Two separate track frames need a member across the back that keeps them parallel and gives the buyer's deck something to screw to, with M6 thread-forming screws. It slides at each end into a socket with a bore 62 mm wide and 32 mm high; from the machine's centre line the sockets' mouths are at 202 mm and their closed ends at 248 mm, and two M10 bolts come down through each roof at 224 mm, 28 mm apart across the member. A track on a kerb loads one end with 1.78 kN, acting as far out as 400 mm from the centre line, and water will get in; 300 a year.

The kerb load gives the largest moment if it is carried right to the middle: 1.78 kN × 400 mm = 712 N m. Tube of 60 × 30 × 3 mm in S355 leaves 1 mm free on each side of the sockets. With two deck holes in its top wall it has a modulus of about 3,850 mm³, so 185 MPa against 355.

At 492 mm long it ends 2 mm short of each socket's end, so it never holds the frames apart. Clamping a hollow tube would crush it, so at each bolt an 18.2 mm hole goes through both walls, for a welded-in threaded boss.

For the deck there are fourteen 5.5 mm pilot holes, in two rows 24 mm apart at 53 mm pitch. They pierce the top wall only, which keeps the lower wall whole. The tube is sawn, then drilled and deburred on the mill. The faces that meet the sockets stay unpainted, since friction holds the frame square.

CAD program (build123d, mm):

```python
"""Rear beam."""

from build123d import *

BEAM_W, BEAM_H, BEAM_WALL, BEAM_R = 60, 30, 3, 6
REAR_L = 492
DECK_HOLE, DECK_PAIRS, DECK_PITCH, DECK_ROWS = 5.5, 7, 53, 24  # pilot holes for the buyer's thread-forming M6 screws
BOLT_ROWS = 28
REAR_BOLTS_Y = 224
REAR_BOLT = (10, 25)
CRUSH_D = {8: 14, 10: 18}
CRUSH_PLAY = 0.2
LEAD = 0.5


def tube_section(w, h, wall, r, plane):
    with BuildSketch(plane) as section:
        RectangleRounded(w, h, r)
        RectangleRounded(w - 2 * wall, h - 2 * wall, r - wall, mode=Mode.SUBTRACT)
    return section.sketch


REAR_BOLT_PLACES = [Pos(way * BOLT_ROWS / 2, 0) for way in (-1, 1)]
DECK_PLACES = GridLocations(DECK_ROWS, DECK_PITCH, 2, DECK_PAIRS).locations
REAR_BEAM_PLACES = [Pos(0, side * REAR_BOLTS_Y) * place for side in (-1, 1) for place in REAR_BOLT_PLACES]
length = REAR_L
bolts = REAR_BEAM_PLACES
thread = REAR_BOLT[0]

with BuildPart() as beam:
    extrude(tube_section(BEAM_W, BEAM_H, BEAM_WALL, BEAM_R, Plane.XZ), amount=length / 2, both=True)
    with Locations(Pos(0, 0, BEAM_H / 2)), Locations(*DECK_PLACES):
        CounterSinkHole(DECK_HOLE / 2, DECK_HOLE / 2 + LEAD, BEAM_H / 2, 90)
    with Locations(*bolts):
        Hole((CRUSH_D[thread] + CRUSH_PLAY) / 2)

result = beam.part
```
